Needed: the piston of a 15 mm air cylinder, 5,000 a year. It takes up to 550 N at the stops, in a greased bore. Distances run rearward from its front face, which clamps a 14.9 mm retainer against the rod's shoulder.
- Rod: 4.48 mm plain to 2.25 mm, then an M4 thread from 3.8 to its end at 9.2. An O-ring 4.5 x 1 must seal on the plain part.
- Magnet ring: 14 x 9 x 3 mm, brittle, just behind the retainer. The piston must not shield it.
- Piston seal: 15 x 10 x 1.3 mm, stretched on. Drawn in, the full bore ends at 7.8 mm, and the seal must stay ahead of that.
- Rear bumper: 13 mm across, 1.5 thick, with a stretchable 6.8 mm bore. Its rear face belongs at 9.1 mm. The cover that it meets has a recess 9 mm across and 2.5 deep.
- At assembly it can be turned only from its rear end.

The magnet rules out carbon steel, so I turn the piston from C360 brass. Hub, lands, seal groove and pilot are cut in one chucking, to keep them true to each other.

The hub is 8.8 mm across and 3.2 long. The magnet has 0.2 mm of play both ways on it and is never squeezed. Two 14.9 mm lands, each 1.4 long, flank a groove 1.6 wide with a 10 mm root. The groove ends at 6.2 mm, well inside the full bore.

In the front face a recess 6 mm across and 1.5 deep squeezes the O-ring to 0.76 mm, or 24%. A short pilot follows, then the M4 thread, with 4.4 mm fully engaged.

Behind the lands a 7 mm neck holds the bumper, and a chamfered 8.2 mm collar keeps it on. The collar reaches 1.5 mm into the cover's recess. A slot 1.2 wide and 1 deep takes a screwdriver.

The model, in build123d:

```python
"""Piston."""

from build123d import *

BORE = 15
LEAD_IN = 0.3
SEAL_BORE = 10
SEAL_W = 1.3
GASKET_GROOVE_W, GASKET_GROOVE_DEPTH = 1.5, 0.75
MAGNET_BORE = 9
MAGNET_T = 3
BUMPER_T = 1.5
NECK_D, COLLAR_D, COLLAR_L = 7, 8.2, 1.5  # the bumper snaps over the collar
PISTON_D = BORE - 0.1  # the lands guide the rod's inner end
HUB_D, HUB_L = MAGNET_BORE - 0.2, MAGNET_T + 0.2  # the brittle magnet is never pressed or clamped
PISTON_LAND, SEAL_GROOVE_W = 1.4, SEAL_W + 0.3
PISTON_BACK = HUB_L + 2 * PISTON_LAND + SEAL_GROOVE_W
PISTON_L = PISTON_BACK + BUMPER_T + COLLAR_L
PILOT_D, PILOT_L = 4.5, 3.5  # plain bore that centres the piston on the rod
GASKET_RECESS_D = PILOT_D + 2 * GASKET_GROOVE_DEPTH
SLOT_W, SLOT_DEPTH = 1.2, 1  # for a screwdriver
STUB_D = 4
ON_FLOOR = (Align.CENTER, Align.CENTER, Align.MIN)


def circles(part, d, *heights):
    """The circular edges of this diameter at these heights."""
    return [e for e in part.edges().filter_by(GeomType.CIRCLE)
            if abs(2 * e.radius - d) < 1e-4 and any(abs(e.arc_center.Z - z) < 1e-4 for z in heights)]


groove_at = HUB_L + PISTON_LAND
collar_at = PISTON_BACK + BUMPER_T
with BuildPart() as piston:
    with BuildSketch(Plane.XZ):
        Polygon((0, 0), (HUB_D / 2, 0), (HUB_D / 2, HUB_L), (PISTON_D / 2, HUB_L), (PISTON_D / 2, PISTON_BACK),
                (NECK_D / 2, PISTON_BACK), (NECK_D / 2, collar_at), (COLLAR_D / 2, collar_at),
                (COLLAR_D / 2, PISTON_L), (0, PISTON_L), align=None)
        with Locations((SEAL_BORE / 2, groove_at)):
            Rectangle(PISTON_D, SEAL_GROOVE_W, align=Align.MIN, mode=Mode.SUBTRACT)
    revolve(axis=Axis.Z)
    Hole(STUB_D / 2)  # M4
    with Locations(Plane.YX):  # gasket recess and pilot
        CounterBoreHole(PILOT_D / 2, GASKET_RECESS_D / 2, GASKET_GROOVE_W, PILOT_L)
    chamfer(circles(piston, COLLAR_D, PISTON_L), (COLLAR_D - NECK_D) / 2)
    chamfer(circles(piston, PISTON_D, HUB_L, PISTON_BACK) + circles(piston, HUB_D, 0)
            + circles(piston, GASKET_RECESS_D, 0), LEAD_IN)
    with Locations((0, 0, PISTON_L - SLOT_DEPTH)):
        Box(PISTON_D, SLOT_W, SLOT_DEPTH, align=ON_FLOOR, mode=Mode.SUBTRACT)

result = piston.part
```
